A 60:1 strain wave gear needs its fixed, internally toothed member. Axial positions are from the housing's seat, with the input side in front.

- Housing: 40 H7 bore behind the seat, and twelve M2.5 threads on a 44.5 mm circle. There is room for 55 mm in diameter.
- Flexible gear: 120 teeth, module 0.3, cut by a 14.5 degree hob with a profile shift of 2.35 and thinned by 0.05 mm; tips at 37.6 mm when round. The teeth reach from 5.5 mm in front to 1.4 behind, and are crowned 1.6 in front.
- An oval springs this gear out and in by 0.35 mm at its rim, 5.6 in front. The stroke falls evenly to zero 18.8 mm further back.
- The flexible gear enters from behind while still round.
- Torque: 7.8 N·m rated, 54 momentary, without backlash.
- The part must come off its 40 mm fit undamaged.
- Sealed in grease; 10,000 a year.

With two lobes, 60:1 against 120 teeth calls for 122 here. I cast the ring in ductile iron, turn and drill it, and broach the teeth last. Broaching needs a through bore, so the mouth at 38.4 mm is wider than the roots at 38.35.

The tips are at 37.64 mm, just over the round gear's 37.6. The flanks follow its crown at the stroke there, 0.35 × 14.8/18.8 = 0.276 mm, with 0.006 of play on each flank. The tips are relieved by 0.05 so that the mesh can wind up under load.

The roots leave 0.83 mm of wall inside the pilot, which is 2 mm long. The flange is 50 mm across and 6 thick. Its twelve 2.9 mm holes take class 12.9 screws, which hold 12 × 2,500 × 0.14 × 0.02225 = 93 N·m by friction. Two M3 holes on the same circle jack the ring off. The edge also has a scallop 0.85 deep.

The part in build123d (millimetres):

```python
"""Circular spline. Its input-side face lies at z = 0 and the housing's seat at z = -6; the input side is toward +z."""

from math import acos, cos, pi, radians, sin, tan
from build123d import *

MODULE = 0.3
CUP_TEETH = 120
RING_TEETH = CUP_TEETH + 2
STROKE = MODULE  # radial travel of the rim over the balls, each way
PRESSURE_ANGLE = 14.5  # of the hob; with the shift the flanks lean 20 degrees
SHIFT = 2.35
THINNING = 0.05  # off the cup's teeth at their crown; the ring's teeth are thicker by as much
CROWN_BACK = 4  # from the rim
FLANK_PLAY = 0.006  # on the long axis; it closes to nothing 10 degrees to either side, so there is no backlash
CUP_TIP_D = 37.6
RING_TIP_D = CUP_TIP_D + 0.04  # the cup slides into the ring while it is still round
RING_ROOT_D = 38.35
RING_TIP_RELIEF = 0.05  # lets the cup's tips swing in and out with the mesh wound up by the momentary torque
RING_D = 50
RING_T = 6
RING_EDGE = 0.2
PILOT_D = 40  # h7, centres the ring in the host
PILOT_L = 2
MOUTH_D = 38.4
MOUTH_DEPTH = 0.9
MOUTH_EDGE = 0.3
BROACH_BORE = RING_TIP_D - 0.1  # before the teeth are cut
BOLT_CIRCLE = 44.5
BOLTS = 12
BOLT_HOLE_D = 2.9  # ISO 273 medium, M2.5
JACK_THREAD = 3  # two M3 holes lift the ring off its pilot
HOLE_MOUTH_D = 3.3
SCALLOP_R = 12
SCALLOP_DEPTH = 0.85
SCALLOP_BLEND = 3
SCALLOP_ANGLE = 176.5  # from the jacking hole on +x
CUP_DEPTH = 18.8  # rim to the flat inside of the diaphragm
OUTER_RACE_W = 6
EDGE = 0.3  # lead-in on bores and spigots
CUP_AT = -0.4
OUTER_RACE_AT = -0.1
BALLS_AT = OUTER_RACE_AT - OUTER_RACE_W / 2
CROWN_STROKE = STROKE * (CUP_DEPTH - CROWN_BACK) / (CUP_DEPTH + BALLS_AT - CUP_AT)  # the cone's apex lies in the diaphragm


def polar(radius, angle):
    return radius * cos(angle), radius * sin(angle)


def cup_half_tooth(radius):
    """Half the thickness of a flexspline tooth at its crown and that radius, along the arc."""
    alpha = radians(PRESSURE_ANGLE)
    pitch_r = MODULE * CUP_TEETH / 2
    here = acos(pitch_r * cos(alpha) / radius)
    on_pitch = MODULE * (pi / 2 + 2 * SHIFT * tan(alpha)) - THINNING
    return radius * (on_pitch / (2 * pitch_r) + tan(alpha) - alpha - tan(here) + here)


def ring_flank():
    """(radius, half angle) along one side of a ring gap, tip to root: the cup's crown at full stroke, relieved at the tip."""
    tip, root = RING_TIP_D / 2, RING_ROOT_D / 2
    stations = ((tip, RING_TIP_RELIEF), ((2 * tip + root) / 3, 0), (root, 0))
    return [(r, (cup_half_tooth(r - CROWN_STROKE) + FLANK_PLAY + relief) / r) for r, relief in stations]


def ring_bore():
    """Corners of the toothed opening of the circular spline; a gap lies on +x."""
    flank, pitch = ring_flank(), 2 * pi / RING_TEETH
    gap = [(r, -a) for r, a in flank] + flank[::-1]
    return [polar(r, k * pitch + a) for k in range(RING_TEETH) for r, a in gap]


def scallop():
    """Centre of the scallop, and for each of its ends: the blend's centre, its point on the rim and its point on the scallop."""
    middle, far, near = radians(SCALLOP_ANGLE), RING_D / 2 - SCALLOP_DEPTH + SCALLOP_R, RING_D / 2 - SCALLOP_BLEND
    between = SCALLOP_R + SCALLOP_BLEND
    spread = acos((far**2 + near**2 - between**2) / (2 * far * near))
    centre, ends = Vector(polar(far, middle)), []
    for angle in (middle - spread, middle + spread):
        blend = Vector(polar(near, angle))
        ends.append((blend, Vector(polar(RING_D / 2, angle)), blend + (centre - blend) * (SCALLOP_BLEND / between)))
    return centre, ends


def ring_outline():
    """The flange with its scallop."""
    _, ((_, rim_a, hollow_a), (_, rim_b, hollow_b)) = scallop()
    with BuildSketch() as outline:
        with BuildLine():
            ThreePointArc(rim_b, (RING_D / 2, 0), rim_a)
            RadiusArc(rim_a, hollow_a, -SCALLOP_BLEND)
            RadiusArc(hollow_a, hollow_b, SCALLOP_R)
            RadiusArc(hollow_b, rim_b, -SCALLOP_BLEND)
        make_face()
    return outline.sketch


back, lead = -RING_T - PILOT_L, (MOUTH_D - BROACH_BORE) / 2
with BuildPart() as ring:
    extrude(ring_outline(), amount=RING_T, dir=(0, 0, -1))
    chamfer(ring.edges().group_by(Axis.Z)[0] + ring.edges().group_by(Axis.Z)[-1], RING_EDGE)
    with BuildSketch(Plane.XY.offset(-RING_T)):
        Circle(PILOT_D / 2)
    extrude(amount=-PILOT_L)
    chamfer(ring.edges().group_by(Axis.Z)[0], EDGE)
    # Bolt holes, and the two jacking holes midway between them
    with PolarLocations(BOLT_CIRCLE / 2, BOLTS, start_angle=180 / BOLTS):
        CounterSinkHole(BOLT_HOLE_D / 2, HOLE_MOUTH_D / 2, counter_sink_angle=90)
    with PolarLocations(BOLT_CIRCLE / 2, 2):
        CounterSinkHole(JACK_THREAD / 2, HOLE_MOUTH_D / 2, counter_sink_angle=90)
    # Mouth, and the lead-in at both ends of the teeth
    with BuildSketch(Plane.XZ):
        Polygon((0, 0), (0, back), (MOUTH_D / 2, back), (BROACH_BORE / 2, back + lead),
                (BROACH_BORE / 2, -MOUTH_DEPTH - lead), (MOUTH_D / 2, -MOUTH_DEPTH),
                (MOUTH_D / 2, -MOUTH_EDGE), (MOUTH_D / 2 + MOUTH_EDGE, 0), align=None)
    revolve(axis=Axis.Z, mode=Mode.SUBTRACT)
    with BuildSketch():
        Polygon(*ring_bore(), align=None)
    extrude(amount=back, mode=Mode.SUBTRACT)

result = ring.part
```
